Design the wheel body for a robot cleaner, 100,000 a year, with its outer face as z = 0 and the robot on the minus side. It is pressed on an axle whose 3.97 mm shank ends in a shoulder at z = -10, followed by a spigot of 3.5 mm, 7 long, knurled to 3.7; the bearing's boss ends at z = -14. A soft tyre 14 wide and 72 outside is stretched on from the outer side over a seat of 61 mm, and must neither creep round nor walk off inward. The drive gives up to 0.3 N m, a person stepping on the robot puts 210 N on the tyre, and the outer face is in plain view.

The press fit has to carry 0.3 N m, so the hub's bore is 3.46 for a knurl of 3.7 and grips over nearly the spigot's full 7 mm. The seat's middle, at z = -6.5, lies almost under the tyre's middle at z = -7, so a 210 N load hardly tilts the wheel on its axle. Over the last 3 mm of pressing the shank runs into a 4.03 bore, which lines the wheel up. The bore ends blind, 2.2 behind the face, so no axle shows.

Moulded ABS gives a clean visible face. The web is 2 mm thick, and six pockets 4.8 deep leave six spokes between them. The pockets have thin walls of their own behind the face, which stiffen the web without thick lumps.

Six ribs on the rim, 0.8 proud, drive the tyre. A flange 1 mm high at the inner edge stops it from walking off, and the mould parts there.

The model, in CadQuery:

```python
"""Wheel. The outer face lies on z = 0."""

import cadquery as cq

WALL = 2
DRAFT = 1
RIM_D = 61
WHEEL_X = 132
TYRE_W = 14
SPOKES = 6
AXLE_D = 3.97
AXLE_FROM = -0.5
AXLE_L = 36
SPIGOT_L = 7
SPIGOT_BORE = 3.46
SPIGOT_CONE = 0.4
DRIVE_X = 93.5  # the wheel motor's face
BUSH_L = 4
BUSH_AT = (5.3, 20.5)


def outline(*corners):
    """A closed outline through corners (u, v) or (u, v, radius)."""
    points = [c[:2] for c in corners]
    sketch = cq.Sketch().polygon(points + points[:1])
    for c in corners:
        if len(c) > 2:
            sketch = sketch.reset().vertices(cq.NearestToPointSelector((c[0], c[1], 0))).fillet(c[2])
    return sketch.reset()


def turned(*corners):
    """An outline of (radius, z) revolved about z."""
    return cq.Workplane("XZ").placeSketch(outline(*corners)).revolve(360, (0, 0, 0), (0, 1, 0))


def round_about(body, count):
    ring = body
    for k in range(1, count):
        ring = ring.union(body.rotate((0, 0, 0), (0, 0, 1), 360 * k / count))
    return ring


def tyre_keys():
    """Ribs on the rim that drive the tyre."""
    key = (
        cq.Workplane("XY", origin=(0, 0, 1 - TYRE_W))
        .center(RIM_D / 2 - 0.2, 0)
        .rect(2, 3)
        .extrude(TYRE_W - 6, taper=DRAFT)
    )
    return round_about(key, SPOKES)


r, dish, hub_end = RIM_D / 2, -2.3, DRIVE_X + BUSH_AT[1] + BUSH_L + 0.8 - WHEEL_X
shoulder, pilot, seat = DRIVE_X + AXLE_FROM + AXLE_L - SPIGOT_L - WHEEL_X, AXLE_D / 2 + 0.03, SPIGOT_BORE / 2
pocket = outline((9.6, -2.6), (24.3, -10.4, 0.8), (26.4, 0, 24), (24.3, 10.4, 0.8), (9.6, 2.6)).wires().val()

pocket_wall = (
    cq.Workplane("XY")
    .add(pocket)
    .toPending()
    .offset2D(1.6)
    .extrude(-5.6, taper=6)
    .translate((0, 0, dish - 1))
    .rotate((0, 0, 0), (0, 0, 1), 180 / SPOKES)
)
pocket_cut = (
    cq.Workplane("XY")
    .add(pocket)
    .toPending()
    .extrude(-4.8, taper=6)
    .translate((0, 0, dish))
    .rotate((0, 0, 0), (0, 0, 1), 180 / SPOKES)
)
bore = turned(
    (0, hub_end), (pilot + 0.5, hub_end), (pilot, hub_end + 0.5), (pilot, shoulder - SPIGOT_CONE - 0.05),
    (seat, shoulder + 0.05), (seat, shoulder + SPIGOT_L + 0.8), (0, shoulder + SPIGOT_L + 0.8),
)

wheel = (
    turned(
        (0, 0), (8, 0, 1), (9.3, dish), (26.6, dish), (28.6, 0, 0.5), (r - 0.2, 0), (r, 1.4 - TYRE_W),
        (r + 1, 1.4 - TYRE_W), (r + 1, -TYRE_W), (r - 1.9, -TYRE_W), (r - 2.3, dish - WALL), (7, dish - WALL),
        (6.4, -WALL), (4.1, -WALL), (3.8, hub_end), (0, hub_end),
    )
    .union(tyre_keys())
    .union(round_about(pocket_wall, SPOKES))
    .cut(round_about(pocket_cut, SPOKES))
    .cut(bore)
)

result = wheel
```
